A belt pulley behind a robot's elbow must turn a gear near its wrist, with 47 N m at peaks and 2,420 rpm, while a second shaft of 40 mm runs through the middle of this one. Measured forwards from the rear face of its 60 × 95 × 18 ball bearing, the pulley's 60 mm bore lies at −32 to 0, the gear's 60 mm bore at 682 to 749, and a 40 × 47 × 12 needle bearing for the inner shaft at −37 to −25, and both hubs have keyways for 12 × 8 × 22 keys. At 186 mm a turning gear stem 40 mm thick crosses at right angles, 55 mm from the axis; one shaft goes into each of 100 arms a year.

The crossing stem leaves a radius of 55 − 20 = 35 mm. A 65 mm tube passes it with 2.5 mm to spare, and still has a 2.5 mm shoulder for the ball bearing. The 44 mm bore clears the inner shaft by 2 mm all round.

Torque is no trouble. What needs the wall is the keyseats: 5 mm deep in a 60 mm end, they leave 3 mm over the bore. The rear one starts 2 mm beyond the needle bearing's 47 mm seat, so the two never thin the same place. Over its 0.71 m span the tube would whirl at about 19,000 rpm, far above its speed.

The bearing is pressed on from behind against the shoulder, the pulley slides on after it, and a circlip in a 57 mm groove holds them.

Starting from 42CrMo4 tube saves boring 783 mm. The ends are turned down and grooved, the keyseats cut, and the seats ground.

CAD program (build123d, mm):

```python
"""Outer shaft, forwards along z from its rear end; the ball bearing's rear face, the brief's datum, is at z = 37.

A4 is this shaft; A5 and A6 are the two that run inside it.
"""

import math
from functools import cache
from typing import NamedTuple
from build123d import *

HERE = Location()
CUT = Mode.SUBTRACT
X = Vector(1, 0, 0)
Y = Vector(0, 1, 0)


def facing(way, x=0, y=0, z=0):
    """The frame of a face at (x, y, z) that looks this way; its own x is X, or Y on a face that looks along X."""
    return Plane((x, y, z), Y if abs(way.X) > 0.99 else X, way).location


class Cut(NamedTuple):
    """A machined feature, repeated at each spot of a face whose z points out of the metal.

    face: clears a disc, or a (length, width) rectangle, to `depth` above the face. seat: a fitting bore with a lead-in.
    pocket: a flat-bottomed round or (length, width, radius) recess. drill, tap, ream: holes. notch: a 90 degree cone.
    """

    kind: str
    at: Location
    size: float | tuple
    depth: float
    spots: tuple | list = ((0, 0),)
    through: bool = False
    pitch: float = 0  # of a fine thread

    def places(self, lift=0):
        return [self.at * Pos(x, y, lift) for x, y in self.spots]


FOREARM_LENGTH = 1025
LEAD_IN = 0.6
SNUG = 0.012  # of ball bearings' rings, on the diameter
PITCH = {3: 0.5, 4: 0.7, 5: 0.8, 6: 1, 8: 1.25, 10: 1.5, 12: 1.75, 16: 2, 20: 2.5, 24: 3}
TAP_DRILL = {3: 2.5, 4: 3.3, 5: 4.2, 6: 5, 8: 6.8, 10: 8.5, 12: 10.2, 16: 14, 20: 17.5, 24: 21}
DRILL_POINT = 140
KEYS = {6: (6, 3.5, 2.8), 8: (5, 3.1, 2), 10: (8, 5, 3.3), 12: (8, 5, 3.3)}  # DIN 6885 by width: height, depth in shaft, depth in hub
KEY_LENGTH = {6: 20, 8: 28, 12: 22}
CIRCLIPS = {35: (33, 1.5, 43), 40: (37.5, 1.75, 49), 60: (57, 2, 71)}  # DIN 471 by shaft: groove, thickness, outside
BEARINGS = {"6005": (25, 47, 12), "6204": (20, 47, 14), "6208": (40, 80, 18), "6012": (60, 95, 18), "6016": (80, 125, 22)}
NEEDLES = {"HK2020": (20, 26, 20), "HK4012": (40, 47, 12)}
SEALS = {"Shaft seal": (72, 95, 10), "Shaft seal 20": (20, 26, 4), "Shaft seal 30": (30, 40, 7), "Shaft seal 40": (40, 52, 7), "Shaft seal 80": (80, 100, 10)}
BULKHEAD = -186
FORK_SEAT = -360
CROSS_SHAFT = {"A5": -270, "A6": -245}
MITRE_BACK = 58
MITRE_NOSE = 27
HOLLOW_MITRE_BACK = CROSS_SHAFT["A5"] - FORK_SEAT - BEARINGS["6208"][2]
STEADY_BUSH, STEADY_BORE, STEADY_AT = (20, 24, 20), 24.1, 500
WRIST_SHAFTS = {
    "A4": (65, 44, BULKHEAD - 37, 560, 12),
    "A5": (40, STEADY_BORE, -260, FOREARM_LENGTH + CROSS_SHAFT["A5"] - MITRE_NOSE - 8, 8),
    "A6": (20, 0, -292, FOREARM_LENGTH + CROSS_SHAFT["A6"] + MITRE_BACK + BEARINGS["6204"][2], 6),
}
SHAFT_ENDS = {"A4": (60, 55, 68), "A5": (35, 35, HOLLOW_MITRE_BACK - MITRE_NOSE - 8)}  # diameter, and lengths to the rear and front shoulders
SHAFT_KEYS = {"A4": (25, 18), "A5": (20, 20), "A6": (15, 29)}  # middles of the keys from the back and the front
PULLEY_HUB = 5  # from a hollow shaft's back to its pulley's hub


def rod(diameter, z0, z1, at=HERE, mode=Mode.ADD):
    with Locations(at * Pos(0, 0, (z0 + z1) / 2)):
        Cylinder(diameter / 2, abs(z1 - z0), mode=mode)


def outline(points, plane=Plane.XY):
    """A sketch through corners (x, y), or (x, y, radius) where they are rounded."""
    with BuildSketch(plane) as sketch:
        turn = sum(a[0] * b[1] - a[1] * b[0] for a, b in zip(points, [*points[1:], points[0]]))
        Polygon(*[p[:2] for p in points][:: 1 if turn > 0 else -1], align=None)
        for x, y, radius in (p for p in points if len(p) > 2 and p[2]):
            fillet(sketch.vertices().sort_by_distance((x, y, 0))[0], radius)
    return sketch.sketch


def slab(points, z0, z1, at=HERE, mode=Mode.ADD, taper=0):
    plane = Plane(at * Pos(0, 0, z0))
    extrude(outline(points, plane), abs(z1 - z0), dir=plane.z_dir * math.copysign(1, z1 - z0), taper=taper, mode=mode)


def oblong(x0, x1, y0, y1, radius=0):
    return [(x0, y0, radius), (x1, y0, radius), (x1, y1, radius), (x0, y1, radius)]


def centred(length, width, radius=0):
    return oblong(-length / 2, length / 2, -width / 2, width / 2, radius)


def turned(profile, at=HERE, mode=Mode.ADD, arc=360):
    """Revolves corners (radius, z) about the frame's z."""
    revolve(outline(profile, Plane(at * Rot(X=90))), Axis(at.position, Plane(at).z_dir), arc, mode=mode)


def tube(outside, bore, z0, z1, at=HERE, mode=Mode.ADD):
    turned(oblong(bore / 2, outside / 2, z0, z1), at, mode)


def pilot_hole(cut):
    """Diameter and full depth of the drill that opens a hole."""
    if cut.kind == "tap":
        return cut.size - cut.pitch if cut.pitch else TAP_DRILL[cut.size], cut.depth + (0 if cut.through else 3 * PITCH[cut.size])
    if cut.kind == "notch":
        return 2, cut.depth
    if cut.kind == "ream":
        return cut.size - 0.2, cut.depth + (0 if cut.through else 0.6)
    return cut.size, cut.depth


@cache
def removed_by(kind, size, depth, through):
    """The metal that one feature takes away."""
    with BuildPart() as metal:
        if kind == "face" and isinstance(size, tuple):
            slab(centred(*size), 0, depth)
        elif kind == "face":
            rod(size, 0, depth)
        elif isinstance(size, tuple):
            with BuildSketch():
                SlotOverall(*size[:2]) if 2 * size[2] == size[1] else RectangleRounded(*size)
            extrude(amount=-depth)
        elif kind == "seat":
            turned([(0, 0), (size / 2 + LEAD_IN, 0), (size / 2, -LEAD_IN), (size / 2, -depth), (0, -depth)])
        elif kind == "pocket" or through:
            rod(size, -depth, 0)
        else:
            drill, deep = pilot_hole(Cut(kind, HERE, size, depth))
            point = drill / 2 / math.tan(math.radians(DRILL_POINT / 2))
            turned([(0, 0), (drill / 2, 0), (drill / 2, -deep), (0, -deep - point)])
            turned([(0, 0), (size / 2, 0), (0, -size / 2)]) if kind == "notch" else rod(size, -depth, 0)
    return metal.part


def machine(*cuts):
    for cut in cuts:
        metal = removed_by(cut.kind, cut.size, cut.depth, cut.through)
        with Locations(*cut.places()):
            add(metal, mode=CUT)


def holes(at, size, depth, spots=((0, 0),)):
    return Cut("drill", at, size, depth, spots, True)


def keyseat(diameter, z, width):
    """The seat of a parallel key on the +x side of a shaft along z."""
    return Cut("pocket", Pos(diameter / 2 + 1, 0, z) * Rot(Y=90), (KEY_LENGTH[width], width, width / 2), KEYS[width][1] + 1)


def shaft_length(axis):
    return WRIST_SHAFTS[axis][3] - WRIST_SHAFTS[axis][2]


def shaft_keyseats(axis):
    back, front = SHAFT_KEYS[axis]
    return [keyseat(SHAFT_ENDS.get(axis, WRIST_SHAFTS[axis])[0], z, WRIST_SHAFTS[axis][4]) for z in (back, shaft_length(axis) - front)]


def shaft_circlips(axis):
    """The size of each circlip, and where the pulley or bearing in front of it begins."""
    return {
        "A4": [(60, PULLEY_HUB)],
        "A5": [(35, PULLEY_HUB), (40, shaft_length(axis) - SHAFT_ENDS["A5"][2] - BEARINGS["6208"][2])],
        "A6": [],
    }[axis]


def shaft_grooves(axis):
    return [(CIRCLIPS[d][0], z - CIRCLIPS[d][1] - 0.1, z) for d, z in shaft_circlips(axis)]


SHAFT_SEATS = {
    "A4": (NEEDLES["HK4012"][1], 0, NEEDLES["HK4012"][2]),
    "A5": (SEALS["Shaft seal 20"][1], shaft_length("A5") - SEALS["Shaft seal 20"][2], shaft_length("A5")),
}
GEAR_PIN = (4, 26)
GEAR_PIN_AT = shaft_length("A6") - BEARINGS["6204"][2] - MITRE_BACK + MITRE_NOSE - GEAR_PIN[0] / 2
SHAFT_HOLES = {
    "A5": [holes(facing(X, WRIST_SHAFTS["A5"][0] / 2 + 0.5, 0, STEADY_AT - STEADY_BUSH[2] / 2), 3, 10)],  # the bush's retaining compound is injected here
    "A6": [Cut("ream", facing(X, WRIST_SHAFTS["A6"][0] / 2 + 0.5, 0, GEAR_PIN_AT), GEAR_PIN[0], WRIST_SHAFTS["A6"][0] + 1, through=True)],
}


def wrist_shaft_profile(axis):
    (outside, bore), length = WRIST_SHAFTS[axis][:2], shaft_length(axis)
    end, *shoulders = SHAFT_ENDS.get(axis, (outside, 0, 0))
    radius, seat = (outside + SNUG * (axis != "A4")) / 2, (end + SNUG) / 2
    back, front = ([(seat - 0.5, 0), (seat, 0.5), *[(seat, z), (radius - 0.5, z), (radius, z + 0.5)] * bool(z)] for z in shoulders)
    return [*back, *[(r, length - z) for r, z in front[::-1]], (bore / 2, length), (bore / 2, 0)]


axis = "A4"

with BuildPart() as shaft:
    turned(wrist_shaft_profile(axis))
    if axis in SHAFT_SEATS:
        rod(*SHAFT_SEATS[axis], mode=CUT)
    for groove in shaft_grooves(axis):
        tube(WRIST_SHAFTS[axis][0] + 2, *groove, mode=CUT)
    machine(*shaft_keyseats(axis), *SHAFT_HOLES.get(axis, ()))

result = shaft.part
```
